Between two table units on a bench machine, a panel closes the base against dropped screws and lies under a screw presenter of about 4 kg. From the machine's centre line and the front end of its walls: the units' sides are at x = ±86 mm, the front panel ends at y = 0 and the rear wall begins at 586. Three bars, 30 mm wide, cross at y = 80, 320 and 495, their tops 3 mm below the surrounding walls. The presenter's base is bolted to M4 threads at x = ±40, y = 320; its lead goes down at y = 455 through a 12 mm grommet, and an M3 thread waits at y = 495. Moving tables pass 16.5 mm above the bars. The panel goes in after the tables. 300 a year.

Since the tables are already in place, the panel cannot drop in from above. It slides in from the front instead, lifted just over the front panel, and that asks for a flat sheet with nothing standing up from it.

Aluminium sheet 3 mm thick brings its top flush with the walls and still passes more than 7 mm under the tables when raised by 6 mm. It is laser-cut and anodised. At 171.4 x 585.4 mm it has 0.3 mm free on every side, too little for a screw to fall through.

The presenter's two M4 screws pass through 5 mm holes into the middle bar, so they clamp the panel as well, and the bar takes the weight. One countersunk M3 screw holds the rear. The countersink is masked from the anodising, so that the screw also earths the panel. A 12 mm hole takes the lead's grommet.

The part in CadQuery (millimetres):

```python
"""Middle deck."""

import cadquery as cq

CLEARANCE = {3: 3.4, 4: 4.5, 5: 5.5, 6: 6.6}
BASE_L = 586
DECK_T = 3
DECK_GAP = 0.3
BAR_Y = (80, 320, 495)
DECK_SCREWS = {-1: (-210, BAR_Y[1]), 0: (0, BAR_Y[2]), 1: (210, BAR_Y[1])}  # of the left, middle and right panel
PRESENTER_HOLE = (0, 455)
GROMMET_D = 12
Y_UNIT_X = 143
Y_W = 57
Y_ENDS = (DECK_GAP, BASE_L - DECK_GAP)
PLINTH_SCREWS = [(-40, BAR_Y[1]), (40, BAR_Y[1])]

half = Y_UNIT_X - Y_W - DECK_GAP
deck = (
    cq.Workplane("XY", origin=(0, Y_ENDS[0], 0))
    .box(2 * half, Y_ENDS[1] - Y_ENDS[0], DECK_T, centered=(True, False, False))
    .edges("|Z")
    .fillet(1)
    .faces(">Z")
    .workplane(origin=(0, 0, 0))
    .pushPoints(PLINTH_SCREWS)
    .hole(5)
    .faces(">Z")
    .workplane(origin=(0, 0, 0))
    .pushPoints([PRESENTER_HOLE])
    .hole(GROMMET_D)
    .faces(">Z")
    .workplane(origin=(0, 0, 0))
    .pushPoints([DECK_SCREWS[0]])
    .cskHole(CLEARANCE[3], 2.25 * 3, 90)
)

result = deck
```
